Behind the suction slot of a floor robot, a wiper must stop the dirt that the air misses and keep it at the slot. The slot is 60 mm long. Heights are in mm above the floor.

The wiper hangs through an opening in the base, 58.4 long; the base's upper face is at 6.6. A nozzle screwed down from above clamps it. The nozzle has a flat flange at 14, and a gap under it, 1.3 to 1.4 wide and 57 long, that reaches down to 10.3. Behind the wiper the opening leaves about 2 mm.

It may brush a hard floor but must not brake the robot, whose spare pull is only about 0.3 N. At a raised edge it has to fold back and recover. Grit and some damp from a mop cloth reach it. Make it for 200,000 robots a year, one in each.

Two jobs pull apart here: the top must be firm enough to clamp, the bottom soft enough to fold. One TPE moulding does both with two thicknesses.

The head is 1.5 thick, a little more than the nozzle's gap, so it is pinched along its length. It runs from 10 up to the flange at 14. At each end an ear reaches down to 6.6 and stands on the base outside the opening. The lip is held between floor and flange, and needs no fixing of its own.

The blade is 57 long and 0.6 thick and hangs 9.7 below the head. With a modulus near 9 MPa its stiffness is 3 x 9 x 1.03 / 9.7³ = 0.03 N/mm, so even 5 mm of bending costs only 0.15 N. Its edge stops 0.3 above the floor, so on a flat floor it hardly drags.

A gap of 1.5 separates blade and ears, which lets the blade fold freely. Head and blade are flush on one face, for a simple parting.

The model, in OpenSCAD:

```openscad
// Rubber lip. A head whose ears stand on the base's floor, and a thin blade (0.03 N/mm) that folds back at a step.
// Drawn lying flat: y is the height above the floor, z the thickness, and the flush face at z = 1.5 looks toward the slot.

$fn = 96;

WALL = 1.6;
BASE_Z = 5;
FLOOR_Z = BASE_Z + WALL;
NOZZLE_FLANGE_Z = 14;
LIP_L = 57;
LIP_T = 0.6;
LIP_LOW = 0.3;
LIP_HEAD_T = 1.5;
LIP_HEAD_Z = 10;
LIP_EAR = 4.5;

HEAD_R = 0.5;
BLADE_R = 1.5;
eps = 0.1;

half = LIP_L / 2;
ear = LIP_L / 2 + LIP_EAR;

// Rounds every corner, inner and outer.
module rounded(r) {
    offset(r = -r) offset(r = 2 * r) offset(delta = -r) children();
}

module head() {
    right = [
        [half + 1.5, LIP_HEAD_Z],
        [half + 1.5, FLOOR_Z],
        [ear, FLOOR_Z],
        [ear, NOZZLE_FLANGE_Z]
    ];
    left = [for (i = [len(right) - 1 : -1 : 0]) [-right[i][0], right[i][1]]];

    linear_extrude(LIP_HEAD_T)
        rounded(HEAD_R)
            polygon(concat(right, left));
}

// The blade's root runs eps into the head.
module blade() {
    translate([0, 0, LIP_HEAD_T - LIP_T])
        linear_extrude(LIP_T)
            hull() {
                for (x = [-1, 1] * (half - BLADE_R))
                    translate([x, LIP_LOW + BLADE_R]) circle(BLADE_R);
                translate([-half, LIP_HEAD_Z - 1]) square([LIP_L, 1 + eps]);
            }
}

union() {
    head();
    blade();
}
```
